Design the propeller for the two clockwise rotors (seen from above) of a long-range 7-inch quadcopter. It has to give 18 N at about 22,000 rpm from a motor that peaks at 0.29 N·m, and spends most of its life cruising at far less.

It stands on a flat seat 13 mm across and is clamped by a flanged M5 lock nut 6.7 mm high. The 5 mm shaft rises 15.4 mm above the seat, with thread from 5.4 mm upward. The next motor is 183 mm away with an equal propeller, so the diameter may be 180 mm at most. Pilots knock propellers on grass and gravel and change them in the field. We need 2,000 a year of this hand.

Glass-filled nylon, PA6-GF30, is stiff and runs into thin blades, so I can mould trailing edges of 0.45 mm; polycarbonate would be tougher in a knock but flows less easily.

At 177.8 mm diameter the tips of neighbours pass 5 mm apart. Three blades give the area for 18 N. Their angle falls from 25 degrees at 19 mm radius to 12 at the tip; at 70 mm it is 13.5 degrees, which advances 106 mm a turn, about 4 inches. The chord is widest, 19.5 mm, at 34 mm radius, and narrows to 4.2 mm at the tip to keep drag and pull down.

Each blade thickens toward the hub and joins it with a 0.6 mm fillet, where pull and bending are greatest. The hub is 7 mm high: the nut then starts above the beginning of the thread and leaves 1.7 mm of shaft showing. The bore is reamed to 5.05 mm so that the propeller runs true.

The part in FreeCAD (millimetres):

```python
"""Clockwise propeller."""

import math
import FreeCAD as App
import Part
from FreeCAD import Vector

DRAFT = 1
HUB_D, HUB_H, HUB_BORE, BLADES, ROOT_FILLET = 13, 7, 5.05, 3, 0.6
BLADE_ROWS = [(3, 9, 12, 4.2, 3, 0, 2.4), (7, 10, 17, 3.9, 3.05, 0.2, 1.9), (12, 11.8, 24, 3.2, 3.3, 0.7, 0.9), (19, 16, 25, 2.4, 3.8, 1, 0.5), (28, 19.3, 21, 2, 4.3, 0.8, 0.45),
              (34, 19.5, 19.6, 1.8, 4.35, 0.75, 0.45), (40, 19, 18.5, 1.7, 4.3, 0.7, 0.45), (47, 17.7, 17, 1.55, 4.15, 0.65, 0.45), (55, 16, 15.5, 1.4, 3.9, 0.5, 0.45), (70, 12.5, 13.5, 1.2, 3.5, -0.2, 0.45),
              (80, 9.5, 12.5, 1, 3.1, -0.9, 0.45), (86, 6.8, 12, 0.9, 2.8, -1.5, 0.45), (88.8, 4.2, 12, 0.9, 2.7, -1.9, 0.45)]
SECTION = [(0, 0, 0), (0.2, 0.44, 0.17), (0.45, 0.83, 0.31), (0.7, 1, 0.33), (0.88, 0.83, 0.19), (0.97, 0.47, 0.06)]


def chord_ends(row, spin):
    """Trailing and leading edge of a blade that lies along x."""
    r, chord, angle, _, z, lead, _ = row
    half = Vector(0, spin * math.cos(math.radians(angle)), math.sin(math.radians(angle))) * (chord / 2)
    return Vector(r, spin * lead, z) - half, Vector(r, spin * lead, z) + half


def aerofoil(row, spin):
    """One curve from the trailing edge over the back, round the nose and along the face."""
    (tail, nose), thick, edge = chord_ends(row, spin), row[3], row[6]
    skin = lambda side: [tail + (nose - tail) * f + Vector(0, 0, camber * (thick - edge) + side * (full * thick + (1 - full) * edge * (1 - f)) / 2) for f, full, camber in SECTION]
    run = [math.sqrt(1 - f) for f, _, _ in SECTION]
    back, face = skin(1), skin(-1)
    curve = Part.BSplineCurve()
    curve.interpolate(Points=[*back, nose, *face[::-1]], Parameters=[*(-t for t in run), 0.0, *run[::-1]])
    return Part.Wire([curve.toShape(), Part.LineSegment(face[0], back[0]).toShape()])


spin = -1

# solid, smooth, open loft of degree 8 at most
blade = Part.makeLoft([aerofoil(row, spin) for row in BLADE_ROWS], True, False, False, 8)
propeller = Part.makeCone(HUB_D / 2, HUB_D / 2 - HUB_H * math.tan(math.radians(DRAFT)), HUB_H)
propeller = propeller.multiFuse([blade.rotated(Vector(0, 0, 0), Vector(0, 0, 1), i * 360 / BLADES) for i in range(BLADES)])
hub = [face for face in propeller.Faces if isinstance(face.Surface, Part.Cone)][0]
propeller = propeller.makeFillet(ROOT_FILLET, [edge for edge in hub.Edges if isinstance(edge.Curve, Part.BSplineCurve)])
propeller = propeller.cut(Part.makeCylinder(HUB_BORE / 2, HUB_H + 2, Vector(0, 0, -1)))

result = propeller
Part.show(result)
```
